I need a short member that joins two upright sleeves in the lifting frame of a machine stand. The sleeves are 50 mm square and stand 355.6 mm apart, centre to centre. The tie fits between their facing sides and is welded all round at both ends.

Halfway along, a hollow 50 mm square beam butts against its inner side, level with it, and is welded on. This beam lifts the frame, with up to 0.9 kN upwards at the joint. It is open to the air through its own bolt holes.

The frame is coated after welding and used indoors. Two go into each stand, which makes 400 a year.

The gap between the sleeves is 355.6 − 50 = 305.6 mm, and that is the saw length. I use 50 × 50 × 1.6 mm square tube in S235. Its sides lie level with the sleeves and the beam, so every joint is a plain square cut. Strength isn't an issue: 0.9 kN in the middle gives at most 450 N × 153 mm = 69 N m, or 15 MPa.

The one thing to look after is trapped air. Both ends are welded shut against the sleeves, and hot air inside would blow out through the last bit of bead. A 4 mm hole in the middle of the inner wall lets it escape into the lifting beam, which is open through its bolt holes. The beam's end covers the hole, so it doesn't show. The hole goes through that wall only.

CAD program (OpenSCAD, mm):

```openscad
// Side tie.

$fn = 96;

INCH = 25.4;
UPPER_TUBE = 50;
CORNER_R = 3.5;
WALL = 1.6;
POST_PITCH = 14 * INCH;
TIE_L = POST_PITCH - UPPER_TUBE;
VENT_D = 4;  // vents each tie into the lift beam for welding
eps = 0.01;

module rounded_square(size, r) {
    offset(r = r)
        square(size - 2 * r, center = true);
}

// Square tube along x.
module tube(size, wall, length, corner_r = CORNER_R) {
    bore = size - 2 * wall;
    rotate([90, 0, 90])
        linear_extrude(height = length, center = true)
            difference() {
                rounded_square(size, corner_r);
                rounded_square(bore, corner_r - wall);
            }
}

module vent() {
    translate([0, -UPPER_TUBE / 2 - eps, 0])
        rotate([-90, 0, 0])
            cylinder(d = VENT_D, h = 2 * WALL + eps);
}

difference() {
    tube(UPPER_TUBE, WALL, TIE_L);
    vent();
}
```
